If a battery cell fails, hot gas blows up into a channel 27 mm wide that runs along the row and is open at both ends. Design the sheet that roofs this channel and shields the control boards above. It also insulates; the battery reaches 40.2 V.

From the row's centre, x along it: the sheet lies on a plastic tray, 319 × 154 mm. Screw posts end beneath it at (±150, ±69), (−67.5, 69) and (13.5, 69); the last two also hold an 85 g fire capsule.

These pass through:
- board posts, 6.7 mm thick, at x −94.5 and 13.5 (y −69 and 23), and at x 61 and 141 (y 23 and 69)
- terminals at x −145 to −125, y 14 to 37, and at x 83 to 145, y −37 to −14
- sense wires, which come along x from both sides and rise at (40.5, 31.5) and (67.5, −31.5)

The boards lie 8 mm above the sheet's underside. 50,000 a year.

Hot gas decides the material. A plain thermoplastic sheet would soften and open, whereas in epoxy glass laminate the glass cloth stays in place when the resin chars. It also insulates. I make the sheet 1 mm thick, which leaves 7 mm of air under the boards.

It measures 317 × 154 mm and covers the tray almost to its ends, so most of the gas leaves through the channel's open ends. The post holes and terminal windows are kept close to what passes through them. The board posts get 8 mm holes, about 0.65 mm clear all round. The two terminal windows leave 1.5 to 2.5 mm. They overlap the channel's edge by 1 mm, so the sheet deflects the gas but does not seal it in.

The sense wires arrive from both sides and have to bend upward, so their slots are long: 26 × 8 mm for those that rise at (40.5, 31.5), 23.5 × 8 mm for those at (67.5, −31.5). At the full 26 mm the second slot would end at x 80.5, and the terminal window beside it starts at x 81.2: the strip between them would be only 0.7 mm wide and would break in routing or handling. I end this slot at x 78, which leaves a strip of 3.2 mm and still gives the wires 10.5 mm on that side to bend. Six 3.2 mm holes take the screws, two of them shared with the capsule.

The part is flat throughout and is routed from sheet in one operation.

The model, in build123d:

```python
"""Barrier."""

import math
from build123d import *

SIDES = (1, -1)  # right, left
CELLS = 11
CELL_L = 148
CELL_T = 26
CELL_PAD = 1
FILM = 0.5
CELL_PITCH = CELL_T + CELL_PAD
CELL_XS = [(k - CELLS // 2) * CELL_PITCH for k in range(CELLS)]
GAP_XS = [x + CELL_PITCH / 2 for x in CELL_XS[:-1]]
STRAP_GAP = 0.5
PLATE_X, PLATE_T, PLATE_L = CELL_XS[-1] + CELL_T / 2 + FILM, 10, CELL_L + 2 * (FILM + STRAP_GAP)
LINK_W = 20
LINK_T = 2
BARRIER_T = 1
STUD_POST = 12
DECK_L = PLATE_L + 4
INNER_ROW = 23
OUTER_ROW = 69
FUSE_PITCH = 41.8
STUDS = [(CELL_XS[0], INNER_ROW, STUD_POST), (CELL_XS[-1], -INNER_ROW, STUD_POST), (CELL_XS[-1] - FUSE_PITCH, -INNER_ROW, STUD_POST + LINK_T)]  # minus, plus, fused plus
BARRIER_SCREWS = [(s * 150, t * OUTER_ROW) for s in SIDES for t in SIDES]
CAPSULE_X, CAPSULE_EARS = -27, 81
CAPSULE_SCREWS = [(CAPSULE_X + s * CAPSULE_EARS / 2, OUTER_ROW) for s in SIDES]
TAP_LANE = 31.5
TAP_WINDOW = (26, 8)
TAP_WINDOW_END = 78  # the front slot stops here, to leave a strip of 3.2 beside the plus terminals' window
TAP_EXITS = {-1: GAP_XS[7], 1: GAP_XS[6]}  # front row, rear row
BOARD_HOLE = 3.2
BMS_AT = (-40.5, -23)
BMS_HOLES = [(x, y) for x in (-54, 54) for y in (-46, 46)]
COMM_AT = (101, 46)
COMM_HOLES = [(x, y) for x in (-40, 40) for y in (-23, 23)]
DECK_POSTS = [(at[0] + x, at[1] + y) for at, holes in ((BMS_AT, BMS_HOLES), (COMM_AT, COMM_HOLES)) for x, y in holes]
DOWN = (Align.CENTER, Align.CENTER, Align.MAX)


def tan(degrees):
    return math.tan(math.radians(degrees))


def level(z):
    """Sketch in x and y."""
    return Plane.XY.offset(z)


def to_top(spots, z):
    return [Location((x, y, z)) for x, y in spots]


def rect(w, h, r=0, u=0, v=0):
    return span(u - w / 2, u + w / 2, v - h / 2, v + h / 2, r)


def span(u0, u1, v0, v1, r=0):
    return [(u0, v0, r), (u1, v0, r), (u1, v1, r), (u0, v1, r)]


def outline(plane, corners, inset=0.0):
    """The face within corners (u, v, radius), moved inward by inset."""
    if sum(a[0] * b[1] - a[1] * b[0] for a, b in zip(corners, corners[1:] + corners[:1])) < 0:
        corners = corners[::-1]
    points, turns, edges = [Vector(c[0], c[1]) for c in corners], [], []
    for k, corner in enumerate(corners):
        a, b = (points[k] - points[k - 1]).normalized(), (points[(k + 1) % len(points)] - points[k]).normalized()
        half = math.atan2(a.cross(b).Z, a.dot(b)) / 2
        way, inward = math.copysign(1, half), Vector(-(a + b).Y, (a + b).X).normalized()
        tip = points[k] + inward * (inset / math.cos(half))
        r = max(corner[2] - way * inset, 0.3) if any(corner[2:]) else 0
        reach = r * abs(math.tan(half))
        turns.append((tip - a * reach, tip + inward * (way * r * (1 / math.cos(half) - 1)), tip + b * reach, r))
    for k, (start, middle, end, r) in enumerate(turns):
        if (start - turns[k - 1][2]).length > 1e-6:
            edges.append(Edge.make_line(turns[k - 1][2], start))
        if r:
            edges.append(Edge.make_three_point_arc(start, middle, end))
    return plane * Face(Wire(edges))


def flank(a, b):
    """The face between two like edges."""
    if a.geom_type == GeomType.LINE:
        return Face(Wire.make_polygon([a @ 0, a @ 1, b @ 1, b @ 0]))
    if (b.arc_center - a.arc_center).cross(a.normal()).length > 1e-6:
        return Face.make_surface_from_curves(a, b)
    return Face.revolve(Edge.make_line(a @ 0, b @ 0), math.degrees(a.length / a.radius), Axis(a.arc_center, (a @ 0 - a.arc_center).cross(a % 0)))


def tapered(wide, narrow, mode=Mode.ADD):
    """The solid between two like outlines, with flat and conical sides."""
    add(Solid(Shell([wide, narrow, *map(flank, wide.edges(), narrow.edges())])), mode=mode)


def prism(corners, plane, start, end, draft=0, inset=0.0, mode=Mode.ADD):
    """Extrudes an outline from start to end; a positive draft narrows it on the way."""
    face, way = outline(plane(start), corners, inset), plane(end).origin - plane(start).origin
    if draft:
        tapered(face, outline(plane(end), corners, inset + way.length * tan(draft)), mode)
    else:
        extrude(face, way.length, dir=way.normalized(), mode=mode)


def bores(places, d, depth):
    with Locations(*places):
        Cylinder(d / 2, depth, align=DOWN, mode=Mode.SUBTRACT)


def plate(size, thickness, r=1, holes=(), d=BOARD_HOLE):
    with BuildPart() as sheet:
        with BuildSketch():
            RectangleRounded(*size, r)
            if holes:
                with Locations(*holes):
                    Circle(d / 2, mode=Mode.SUBTRACT)
        extrude(amount=thickness)
    return sheet.part


with BuildPart() as barrier:
    add(plate((2 * (PLATE_X + PLATE_T), DECK_L), BARRIER_T, 4, BARRIER_SCREWS + CAPSULE_SCREWS))
    bores(to_top(DECK_POSTS, BARRIER_T), 8, BARRIER_T)
    for x, y, wide in ((STUDS[0][0], INNER_ROW + 3, 0), (STUDS[1][0] - FUSE_PITCH / 2, -INNER_ROW - 3, FUSE_PITCH)):
        prism(rect(LINK_W + 4 + wide, 27, 2, x, y), level, 0, BARRIER_T, mode=Mode.SUBTRACT)
    for row, x in TAP_EXITS.items():
        (long, wide), y = TAP_WINDOW, row * TAP_LANE
        prism(span(x - long / 2, min(x + long / 2, TAP_WINDOW_END), y - wide / 2, y + wide / 2, 2), level, 0, BARRIER_T, mode=Mode.SUBTRACT)

result = barrier.part
```
